Disinfectant mist leaves a sprayer through an upright pipe with a nozzle head on top. The pipe must pull out of its lower seat by hand; the head stays on it.

- Lower seat: a bore of 75.3 mm, 49 mm deep, ending on a ledge with a 70 mm opening. An O-ring of 2.5 mm cord sits 12 mm below the rim, in a groove 79.2 mm across.
- Nozzle head: PVC, with a socket of 75.3 mm, 14 mm deep.
- The socket's floor must stand 440 to 560 mm above the ledge.
- Inserting the pipe must not cut the ring, however often it is done.
- A fitter should not be able to put it in the wrong way up.
- 200 a year.

Stock PVC pipe of 75 × 2.3 mm fits both bores with 0.15 mm all round and glues to the PVC head. Its 70.4 mm bore meets the ledge's 70 mm opening almost flush. I cut it to 500 mm, the middle of the allowed range.

The O-ring stands into the bore to 79.2 − 5 = 74.2 mm. A square-cut 75 mm end would shave it. Each end therefore gets a 15 degree lead-in, 3 mm long, which brings the nose down to 73.4 mm, smaller than the ring. Its edges are rounded to 0.5 mm. The ring is then squeezed by 0.4 mm on the plain pipe.

Both ends are alike, so either may be glued into the head. The pipe is sawn, and its ends are faced and tapered on the lathe.

CAD program (CadQuery, mm):

```python
"""Mist pipe."""

import math
import cadquery as cq

PIPE_D = 75
PIPE_WALL = 2.3
PIPE_L = 500
LEAD_ANGLE = 15
LEAD_R = 0.5
PIPE_LEAD = 3
LEAD_SLOPE = math.tan(math.radians(LEAD_ANGLE))
PIPE_NOSE = PIPE_D - 2 * PIPE_LEAD * LEAD_SLOPE

bore, nose, skin = PIPE_D / 2 - PIPE_WALL, PIPE_NOSE / 2, PIPE_D / 2
section = (
    cq.Sketch()
    .polygon([
        (bore, 0), (nose, 0), (skin, PIPE_LEAD), (skin, PIPE_L - PIPE_LEAD),
        (nose, PIPE_L), (bore, PIPE_L), (bore, 0),
    ])
    .vertices("not <X")
    .fillet(LEAD_R)
    .reset()
)
pipe = cq.Workplane("XZ").placeSketch(section).revolve(360, (0, 0, 0), (0, 1, 0))

result = pipe
```
